Two lifting arms carry the dredging head of a crawler, each made of two plates welded to the head's hood; this is the inboard one, and 120 are needed a year. From the body pivot, a 20 mm pin, the lift cylinder's 20 mm pin lies 306 mm forward and 4 mm up. The hood's upright back stands 251 mm ahead of the pivot, from 44 to 110 mm below it, and then curves forward; its top runs forward from there, rising 3.5°. The cylinder's eye and the body's bracket fill the space up to 22.5 mm from the arm's middle plane. The cylinder pulls back with 6.1 kN per plate, and the pivot pushes forward with nearly as much. Both pins are put in from outboard and must be held on this plate, under water.

The plate links two pins and a hood, so I shape it as one deep web: eyes of 27 mm radius at the pins, and a front cut to sit on the hood's back and top, where it is welded along both. That spreads the lift over two edges nearly at right angles.

It is 8 mm S355. The pivot's push of about 5.9 kN runs some 42 mm above the middle of the web at its weakest place, the rear end of a slot of 96 × 28 mm. Bending and pressure there add up to about 40 MPa. Beside each pin 17 mm of metal remain.

At each eye two M6 threads, 18 mm out and 20 mm apart, take a small plate that holds the pin. The outline is cut by laser and the threads are tapped. The pin holes are reamed after welding, in line with the outboard plate, so that a pin slides through both.

The model, in FreeCAD:

```python
"""Inner arm plate, in side view: x runs forward and y up, from an origin 504 behind the body pivot and 351 below it; z runs through the thickness."""

import math
import FreeCAD as App
import Part
from FreeCAD import Vector

LEAD = 0.5
PIVOT = (504, 351)
ROD_PIN = (810, 355)
ARM_T = 8
PIN_D = 20
KEEPER_BOLTS, KEEPER_TURNS = [(18, -10), (18, 10)], {PIVOT: -15, ROD_PIN: 190}
ARM_EYE, ARM_WAIST, ARM_HEEL_Z, ARM_SLOT, ARM_SLOT_AT = 27, (660, 352), 226, (96, 28), (683, 308)
AUGER_X, AUGER_Z, HEAD_TILT = 869, 203, 3.5
HOOD_TOP = 111
HOOD_BACK_X, HOOD_KNEE_Z, HOOD_CORNER, HOOD_SWEEP = 755, 140, 12, 230
SCREEN_KNEE = (971, 181)
SCREEN_TIP = (912, 3)
SCREEN_T = 3
RAIL_T = 10
UP = Vector(0, 0, 1)


def hood_top(x):
    tilt = math.radians(HEAD_TILT)
    return x, AUGER_Z + HOOD_TOP / math.cos(tilt) + (x - AUGER_X) * math.tan(tilt)


def facet_point(a, b, run, out):
    """From a, on the outside of the screen that closes the hood's front: run goes toward b, out points outward."""
    way = Vector(b[0] - a[0], 0, b[1] - a[1]).normalize()
    across = Vector(0, math.copysign(1, way.z), 0)
    point = Vector(a[0], 0, a[1]) + way * run + across.cross(way) * out
    return point.x, point.z


HOOD_KNEE = (HOOD_BACK_X, HOOD_KNEE_Z)
HOOD_LIP = facet_point(SCREEN_TIP, SCREEN_KNEE, 0, -SCREEN_T - RAIL_T)


def outline(*corners):
    """A closed outline, as thick as the plate; a third number rounds that corner."""
    points = [Vector(c[0], c[1], 0) for c in corners]
    solid = Part.Face(Part.makePolygon(points + points[:1])).extrude(UP * ARM_T)
    for c in corners:
        if len(c) > 2:
            middle = Vector(c[0], c[1], ARM_T / 2)
            solid = solid.makeFillet(c[2], [e for e in solid.Edges if e.CenterOfMass.distanceToPoint(middle) < 0.01])
    return solid


def keeper_holes(*pins):
    holes = []
    for pin in pins:
        turn = App.Rotation(UP, KEEPER_TURNS[pin])
        for at in KEEPER_BOLTS:
            holes.append(Part.makeCylinder(3, ARM_T, Vector(*pin, 0) + turn.multVec(Vector(*at, 0))))  # M6
    return holes


def inner_plate(outer, *pins):
    return outer.cut(keeper_holes(*pins))


def hood_outline():
    return outline(hood_top(1000), hood_top(HOOD_BACK_X) + (HOOD_CORNER,), HOOD_KNEE + (HOOD_SWEEP,), HOOD_LIP)


def arm_slot():
    length, width = ARM_SLOT
    r = width / 2
    h = length / 2 - r
    wire = Part.Wire([
        Part.LineSegment(Vector(-h, -r, 0), Vector(h, -r, 0)).toShape(),
        Part.Arc(Vector(h, -r, 0), Vector(h + r, 0, 0), Vector(h, r, 0)).toShape(),
        Part.LineSegment(Vector(h, r, 0), Vector(-h, r, 0)).toShape(),
        Part.Arc(Vector(-h, r, 0), Vector(-h - r, 0, 0), Vector(-h, -r, 0)).toShape(),
    ])
    slot = Part.Face(wire).extrude(UP * ARM_T)
    slot.Placement = App.Placement(Vector(*ARM_SLOT_AT, 0), App.Rotation(UP, -4))
    return slot


def make_arm_plate():
    (px, pz), (rx, rz) = PIVOT, ROD_PIN
    start = Vector(px + 6, pz + ARM_EYE - 1, 0)
    end = Vector(rx - 6, rz + ARM_EYE - 1, 0)
    crest = Part.Arc(start, Vector(*ARM_WAIST, 0), end).toShape()
    rest = Part.makePolygon([
        end,
        Vector(rx + ARM_EYE - 1, rz, 0),
        Vector(rx + ARM_EYE - 7, 305, 0),
        Vector(HOOD_BACK_X + 15, ARM_HEEL_Z - 5, 0),
        Vector(px - 10, pz - ARM_EYE + 2.5, 0),
        start,
    ])
    plate = Part.Face(Part.Wire([crest] + rest.Edges)).extrude(UP * ARM_T)

    eyes, bores = [], []
    for pin in (PIVOT, ROD_PIN):
        centre = Vector(*pin, 0)
        eye = Part.makeCylinder(ARM_EYE, ARM_T, centre)
        eye.rotate(centre, UP, -90)  # keeps the seam inside the plate
        eyes.append(eye)
        bores.append(Part.makeCylinder(PIN_D / 2, ARM_T, centre))
    plate = plate.fuse(eyes).removeSplitter()
    plate = plate.cut(bores + [arm_slot(), hood_outline()]).removeSplitter()
    return plate.makeChamfer(LEAD, [e for e in plate.Edges if len(e.Vertexes) == 1])


result = inner_plate(make_arm_plate(), PIVOT, ROD_PIN)
Part.show(result)
```
